- 16,000 a year of a terminal that grips a porcelain core and joins its resistance wire to the outside circuit.
- Datum: the core's axis.
- Seat: a neck 31 mm in diameter and 13.5 mm long, between shoulders of 38 and 35 mm. Fired necks may be 3% small.
- The wire's tail is welded to the terminal's outside over 6 mm.
- An M5 stud points away from the core, parallel to a radius and 14 mm to one side of it. Links and lugs seat on a flat face 40 mm from the axis, which must stay square when the terminal is tightened.
- 5 A from the wire to the stud, continuous, beside wire at up to 410 °C.
- Grip must survive heat cycles and the tightening of the stud's nut.

A closed ring won't pass the shoulders, so this is a strip that closes round the neck from the side. Stainless 304 stands the heat and welds to both wire and stud. The strip is 12.7 mm wide, to fit the neck, and 1.2 mm thick. It is blanked in a die and formed on a multi-slide, with bends of one thickness inside. It is formed open, with 60° between its jaws, so that it passes the neck; pliers then close it to the shape drawn.

An M5 screw through two ears, 25 mm from the axis, draws the ring tight. The ears stand 3.5 mm apart. A bare neck 3% small would use π × 0.93 = 2.9 mm of that.

Drawn together freely, the ears would tilt the tab. The short ear therefore turns inwards at 33 mm and ends in a heel, 0.05 mm from the long ear. The heel takes about half of the screw's pull, and the rest closes the ring.

On a bare neck 3% small the tab wouldn't stay square. The ring's ends would close by 2.9 mm while the heel, 16 mm further out, keeps the ears apart. They would lean 2.9 / 16 = 0.18 rad, or 10°, to each other, and the tab would tilt by about 5°. Each neck is therefore measured before the ring goes on, and a small one is packed out to 31 mm with a turn of stainless strip under the ring. The strip is about half as thick as the neck's diameter is short: 0.45 mm for the full 3%. The ring then closes as on a full neck, and the tab stays square.

At 410 °C the steel ring would outgrow the porcelain by 12 × 10⁻⁶ × 390 × π × 31 = 0.46 mm, and a plain screw would let go. A spring washer under the screw's nut follows this growth. The nut only flattens the washer, at 400 N, and a second nut locks it.

The long ear bends over into the tab. Beside the screw hole 8.6 mm² of metal remains, so 5 A makes 0.6 A/mm².

The long ear is too thin to take the torque of the stud's nut alone: 3 N·m makes 3 × 3000 / (12.7 × 1.2²) = 490 MPa of shear, and 304 yields at about 120. A 13 mm open spanner therefore holds the tab by its edges while the nut is tightened, and takes the torque in place of the ear.

CAD program (build123d, mm):

```python
"""Band."""

from functools import cache
from build123d import *

M5_HOLE = 5.5
NECK_D = 31  # a neck that has fired small is packed out to this
BAND_W, BAND_T, BAND_R, CLAMP_Z = 12.7, 1.2, 1.2, 25
HEEL_Z, HEEL_GAP = 33, 0.05
EAR_GAP = 3.5  # wide enough for the screw to grip a neck that has fired 3% small
TAB_Z, TAB_END, STUD_X = 40, 21, 14  # a 13 mm spanner holds the tab while the stud's nut is tightened


@cache
def make_band():
    inner, ear = NECK_D / 2, (EAR_GAP + BAND_T) / 2
    with BuildSketch() as inside:
        Circle(inner)
        Rectangle(EAR_GAP, CLAMP_Z, align=(Align.CENTER, Align.MIN))
        fillet(inside.vertices().group_by(Axis.Y)[-2], BAND_R + BAND_T)
    with BuildSketch() as tab_and_heel:
        for x, top, end in (-ear, TAB_Z, TAB_END), (ear, HEEL_Z, HEEL_GAP - EAR_GAP / 2):
            with BuildLine():
                FilletPolyline((x, CLAMP_Z), (x, top - BAND_T / 2), (end, top - BAND_T / 2), radius=BAND_R + BAND_T / 2)
            trace(line_width=BAND_T)
    with BuildPart() as band:
        with BuildSketch(Plane.XZ) as strip:
            Circle(inner + BAND_T)
            Rectangle(EAR_GAP + 2 * BAND_T, CLAMP_Z, align=(Align.CENTER, Align.MIN))
            fillet(strip.vertices().group_by(Axis.Y)[-2], BAND_R)
            add(inside.sketch, mode=Mode.SUBTRACT)
            add(tab_and_heel.sketch)
        extrude(amount=BAND_W / 2, both=True)
        with Locations(Plane.YZ * Pos(0, CLAMP_Z)):
            Hole(M5_HOLE / 2)
        with Locations((STUD_X, 0, TAB_Z)):
            Hole(M5_HOLE / 2, BAND_T)
    return band.part


result = make_band()
```
